A toothed belt drives a carriage, but its clamp has to sit 44.45 mm above the carriage's deck to meet the belt in line. Fill that height, with one piece or several alike. The clamp plate above is 120 mm along the belt and 50.8 mm across. Four M5 screws pass through clamp and filling into threads in the deck, 80 mm apart along the belt and 36 mm across. Along one side of the filling, three M6 socket heads, 10 mm across and 6 mm high, stand on the deck with their centres 30.5 mm from the clamp's middle line. The belt pulls with up to 960 N, either way, at about 52 mm above the deck. Twenty carriages are built a year.

Two equal blocks of 22.225 mm make up the 44.45 mm. Each is a 120 mm length sawn from 50.8 mm wide aluminium flat bar, so the stock gives the thickness, and only four 5.5 mm holes remain to be drilled and one long side to be milled.

The blocks are as long as the clamp and 1 mm narrower, which supports it over nearly its whole face. The clamp's full width would leave only 0.1 mm to the three M6 heads, less than the screws' play and the bar's tolerance, and the lower block might not go down on the deck. So 1 mm is milled off one long side of each, the side that is fitted toward the heads. That leaves them 1.1 mm, and the clamp overhangs there by 1 mm. The belt's pull tries to tip the stack: 960 N x 52 mm over screws 80 mm apart adds about 310 N to each screw of one pair, little for an M5. Friction between the faces carries the pull itself, so the blocks need no keys or dowels. They are anodised like the carriage.

CAD program (FreeCAD, mm):

```python
"""Clamp spacer."""

import FreeCAD as App
import Part
from FreeCAD import Vector

CLEAR = {4: 4.5, 5: 5.5, 6: 6.6, 8: 9, 10: 11, 12: 14}  # ISO 273
CLAMP_L = 120
CLAMP_W = 50.8
CLAMP_HOLES = (80, 36)
SPACER_T = 22.225
MILLED = 1  # off the long side at +Y, which faces the M6 heads on the deck
BOTH = (-1, 1)


def grid(a, b, x=0, y=0):
    """The corners of a rectangle a by b about x, y."""
    return [(x + i * a / 2, y + j * b / 2) for i in BOTH for j in BOTH]


t = SPACER_T

spacer = Part.makeBox(CLAMP_L, CLAMP_W - MILLED, t, Vector(-CLAMP_L / 2, -CLAMP_W / 2, 0))
holes = [Part.makeCylinder(CLEAR[5] / 2, t, Vector(x, y, 0)) for x, y in grid(*CLAMP_HOLES)]

result = spacer.cut(holes)
Part.show(result)
```
